Holder for a toy's solar panel, on top of a ball joint. Datum: the ball's centre, z up, x along the panel.

- Panel: 36 × 30 × 2.5 mm, clicked in from above, with its top face free to the sun. Solder pads are on its underside at x 14, y ±1.6.
- Two 0.8 mm leads run from the pads to the centre and down through the joint. A pull on them must not reach the pads.
- Joint socket below: 13 mm outside, 10.5 mm bore, top at z 5.8, with a shallow groove in the bore at z 4.8.
- An O-ring, 7.5 × 1.5 mm, lies in that bore on the ball, with its centre at z 3.4. The tray must press it down, to about z 4.06 at its top, and stay on against its push.
- No glue or screws. In full sun outdoors.
- 400,000 a year.

Three layers set the height: a 1.1 mm floor, 1.0 mm of room for the 0.8 mm leads, and the 2.5 mm panel, 4.6 mm in all. With a rim round the panel the tray measures 40 × 33 mm.

Two hooks at the short ends reach 0.5 mm over the panel, so they hide little of it from the sun. Openings in the floor let the mould's core form their undersides, which saves two slides. ABS is springy enough for the hooks to click.

Below, a spigot of 10.6 mm presses into the 10.5 mm bore and ends at z 4.06, which squeezes the O-ring. A bead of 0.1 mm snaps into the groove, so the ring's push cannot work the tray loose. A low collar surrounds the socket.

The leads lie side by side between two lugs 1.3 mm apart. Together they are 1.6 mm wide, so the lugs pinch them and take any pull before it gets to the solder.

CAD program (FreeCAD, mm):

```python
"""Tray."""

import math
import FreeCAD as App
import Part
from FreeCAD import Vector

WALL = 1.3
RIB = 1.1
DRAFT = 1.0
DOWN = Vector(0, 0, -1)
SIDES = (1, -1)
BALL_D = 10.2
SOCKET_D = 13
RING_ID, RING_T, RING_SQUEEZE = 7.5, 1.5, 0.3  # O-ring 7.5 x 1.5, which presses the ball into its seat
RING_Z = math.sqrt((BALL_D / 2 + RING_T / 2 - 0.7 * RING_SQUEEZE) ** 2 - ((RING_ID + RING_T) / 2) ** 2)
TRAY_L, TRAY_W, TRAY_Z, TRAY_H = 40, 33, 5.8, 4.6
SPIGOT_D = 10.6
SPIGOT_BORE = 7.6
BEAD = 0.1
BEAD_Z = 4.8
SPIGOT_END = RING_Z + RING_T / 2 - 0.3 * RING_SQUEEZE
HOOK_W, HOOK_H, HOOK_BARB, HOOK_PLAY = 7, 1.8, 0.5, 0.15
PANEL_L, PANEL_W, PANEL_T, PANEL_PLAY = 36, 30, 2.5, 0.2
PANEL_Z = TRAY_Z + TRAY_H - PANEL_T
COMB_X, COMB_L, COMB_GAP = 5.6, 2.6, 1.3  # two lugs under the panel pinch the pair of leads, so that no pull reaches the pads


def outline(points, r=0.0):
    """A closed wire through (x, y, z) corners; a fourth number rounds that corner, r rounds all others."""
    corners = [Vector(*p[:3]) for p in points]
    bends = []
    for i, p in enumerate(corners):
        radius = points[i][3] if len(points[i]) > 3 else r
        if not radius:
            bends.append((p, None, p))
            continue
        back = (corners[i - 1] - p).normalize()
        ahead = (corners[(i + 1) % len(corners)] - p).normalize()
        half = back.getAngle(ahead) / 2
        reach = radius / math.tan(half)
        middle = p + (back + ahead).normalize() * (radius / math.sin(half) - radius)
        bends.append((p + back * reach, middle, p + ahead * reach))
    edges = []
    for i, (start, middle, end) in enumerate(bends):
        if middle is not None:
            edges.append(Part.Arc(start, middle, end).toShape())
        edges.append(Part.LineSegment(end, bends[(i + 1) % len(bends)][0]).toShape())
    return Part.Wire(edges)


def oblong(u0, u1, v0, v1, z, r=0.0):
    return outline([(u0, v0, z), (u1, v0, z), (u1, v1, z), (u0, v1, z)], r)


def prism(u0, u1, v0, v1, start, end, r=0.0, draft=0.0):
    """An upright block from start to end; it narrows by the draft."""
    u0, u1 = sorted((u0, u1))
    v0, v1 = sorted((v0, v1))
    base = oblong(u0, u1, v0, v1, start, r)
    if not draft:
        return Part.Face(base).extrude(Vector(0, 0, end - start))
    inset = (end - start) * math.tan(math.radians(draft))
    far = oblong(u0 + inset, u1 - inset, v0 + inset, v1 - inset, end, r - inset if r else 0.0)
    return Part.makeLoft([base, far], True, True)


def turned(profile):
    """A solid of revolution from (radius, height) corners."""
    face = Part.Face(outline([(r, 0, z) for r, z in profile]))
    return face.revolve(Vector(0, 0, 0), Vector(0, 0, 1), 360)


def hook_window(s):
    """The way through the tray's floor for the steel that forms the underside of a hook."""
    return prism(s * (PANEL_L / 2 - HOOK_BARB - 0.7), s * (PANEL_L / 2 + PANEL_PLAY + 0.15),
                 -HOOK_W / 2 - 0.2, HOOK_W / 2 + 0.2, TRAY_Z, TRAY_Z + TRAY_H + HOOK_PLAY, draft=DRAFT)


top, floor, edge = TRAY_Z + TRAY_H, TRAY_Z + RIB, PANEL_L / 2 + PANEL_PLAY

tray = prism(-TRAY_L / 2, TRAY_L / 2, -TRAY_W / 2, TRAY_W / 2, TRAY_Z, top, 1, DRAFT)
tray = tray.cut(prism(-edge, edge, -PANEL_W / 2 - PANEL_PLAY, PANEL_W / 2 + PANEL_PLAY, PANEL_Z, top, 0.8, -DRAFT))
tray = tray.cut(prism(-edge, edge, 1 - PANEL_W / 2, PANEL_W / 2 - 1, floor, PANEL_Z))

# collar round the socket
collar = Part.makeCylinder((SOCKET_D + 2.6) / 2, 1, Vector(0, 0, TRAY_Z), DOWN)
collar = collar.cut(Part.makeCylinder((SOCKET_D + 0.3) / 2, 1, Vector(0, 0, TRAY_Z), DOWN))
tray = tray.fuse(collar)

spigot = turned([
    (0, floor),
    (SPIGOT_D / 2, floor),
    (SPIGOT_D / 2, BEAD_Z + 0.25),
    (SPIGOT_D / 2 + BEAD, BEAD_Z),
    (SPIGOT_D / 2, BEAD_Z - 0.4),
    (SPIGOT_D / 2, SPIGOT_END + 0.15),
    (SPIGOT_D / 2 - 0.15, SPIGOT_END),
    (0, SPIGOT_END),
])
tray = tray.fuse(spigot).removeSplitter()

bore_r = (SPIGOT_BORE + 0.15) / 2
tray = tray.cut(Part.makeCone(bore_r, bore_r - floor * math.tan(math.radians(DRAFT)), floor, Vector(0, 0, floor), DOWN))
tray = tray.cut(Part.makeCone(SPIGOT_BORE / 2 - 0.2, SPIGOT_BORE / 2 + 0.6, 0.8, Vector(0, 0, floor - 0.8)))

for s in SIDES:
    tray = tray.fuse(prism(COMB_X, COMB_X + COMB_L, s * COMB_GAP / 2, s * (COMB_GAP / 2 + WALL), floor, PANEL_Z, 0.4))
    barb = PANEL_L / 2 - HOOK_BARB
    hook = [(TRAY_L / 2 - 0.3, top), (TRAY_L / 2 - 0.3, top + HOOK_H, 0.6), (barb + 1, top + HOOK_H), (barb, top + 0.7), (barb, top)]
    profile = outline([(s * x, -HOOK_W / 2, *rest) for x, *rest in hook])
    tray = tray.fuse(Part.Face(profile).extrude(Vector(0, HOOK_W, 0)))
    tray = tray.cut(hook_window(s))

result = tray.removeSplitter()
Part.show(result)
```
